- A lever that turns a micro servo's output into pushrod travel. The user pushes it on and fixes it with a screw.
- Datum: the servo's top face, on the output axis.
- Spline: 20 teeth, 3.9 mm over the teeth, 3.55 mm at the roots, 2.5 mm high. There should be no play on it.
- Screw: 1.6 mm, 4 mm long, with a 3.8 mm washer head.
- Pushrods have 1 mm ends. Give three settings from 7 to 12 mm, with the last at 12 mm.
- A pad on the servo, 0.7 mm high, lies 3.6 to 6.2 mm from the axis; the lever sweeps over it.
- Load: 4.2 N across the lever at 12 mm.
- One per servo, 300,000 a year.

Play on the spline would show at the control surface, so the socket is 0.02 mm a side tight. Nylon, PA6, gives enough to be pushed over it and bends before it breaks. One moulding forms socket, hub and arm, parted at the flat back.

The hub is 3.1 mm high with a socket 2.3 mm deep. When the spline reaches the socket's end, the hub clears the servo by 0.2 mm. The arm is at the hub's outer end and passes 1.5 mm above the pad.

The arm is 1.1 mm thick and tapers from 3.5 to 2.8 mm. Bending is worst where it leaves the hub: 4.2 x 9.35 / 2.06 = 19 MPa, which nylon carries with room to spare. Three holes at 7, 9.5 and 12 mm give the settings. They are 1.1 mm wide: a 1 mm hole would leave a 1 mm pushrod end no clearance, and it has to turn as the lever swings.

A 1.7 mm hole lets the screw pass freely and pull the hub down. A cone at the socket's mouth helps the user find the teeth.

The part in build123d (millimetres):

```python
"""Horn. Drawn socket up, with its flat back on z = 0; fitted, it is turned over and the back lies 3.3 mm above the servo's top face.
The socket takes the 20-tooth 3.9 mm spline."""

import math
from build123d import *

DRAFT = 0.5
WIDE_LEAD_IN = 0.3
SPLINE_TEETH = 20
SPLINE_D = 3.9
SPLINE_ROOT_D = 3.55
HUB_D, HUB_H, HORN_T = 5.3, 3.1, 1.1
HORN_ROOT_W, HORN_TIP_W = 3.5, 2.8
HORN_HOLE_D, HORN_HOLE_FIRST, HORN_HOLE_PITCH, HORN_HOLES = 1.1, 7, 2.5, 3  # a 1 mm pushrod end turns in the hole
HORN_REACH = HORN_HOLE_FIRST + (HORN_HOLES - 1) * HORN_HOLE_PITCH
HORN_SOCKET_DEPTH, HORN_CLEAR_D = 2.3, 1.7
HORN_GRIP = 0.02  # the socket is this much tight on the spline, a side
ON_BASE = (Align.CENTER, Align.CENTER, Align.MIN)
HANGING = (Align.CENTER, Align.CENTER, Align.MAX)


def level(z):
    return Plane.XY.offset(z)


def polar(radius, angle):
    return radius * math.cos(math.radians(angle)), radius * math.sin(math.radians(angle))


def lean(height, angle):
    return height * math.tan(math.radians(angle))


def spline_outline(grow=0.0):
    pitch, points = 360 / SPLINE_TEETH, []
    for k in range(SPLINE_TEETH):
        points += [polar(SPLINE_D / 2 + grow, (k + side * 0.1) * pitch) for side in (-1, 1)]
        points += [polar(SPLINE_ROOT_D / 2 + grow, (k + 0.5 + side * 0.1) * pitch) for side in (-1, 1)]
    with BuildSketch() as outline:
        Polygon(*points, align=None)
    return outline.sketch


socket, reach = spline_outline(-HORN_GRIP), HORN_REACH + 0.3
with BuildPart() as horn:
    with BuildSketch():
        Polygon((0, -HORN_ROOT_W / 2), (reach, -HORN_TIP_W / 2), (reach, HORN_TIP_W / 2), (0, HORN_ROOT_W / 2), align=None)
        with Locations((reach, 0)):
            Circle(HORN_TIP_W / 2)
    extrude(amount=HORN_T)
    Cone(HUB_D / 2 + lean(HUB_H, 2 * DRAFT), HUB_D / 2, HUB_H, align=ON_BASE)
    fillet(horn.edges().group_by(Axis.Z)[-1], 0.2)
    extrude(level(HUB_H - HORN_SOCKET_DEPTH) * socket, HORN_SOCKET_DEPTH, mode=Mode.SUBTRACT)
    with Locations((0, 0, HUB_H)):
        Cone(SPLINE_ROOT_D / 2 - 0.05, SPLINE_D / 2 + 0.05, WIDE_LEAD_IN, align=HANGING, mode=Mode.SUBTRACT)
    Cylinder(HORN_CLEAR_D / 2, HUB_H, align=ON_BASE, mode=Mode.SUBTRACT)
    with Locations(*[(HORN_HOLE_FIRST + k * HORN_HOLE_PITCH, 0) for k in range(HORN_HOLES)]):
        Cylinder(HORN_HOLE_D / 2, HORN_T, align=ON_BASE, mode=Mode.SUBTRACT)

result = horn.part
```
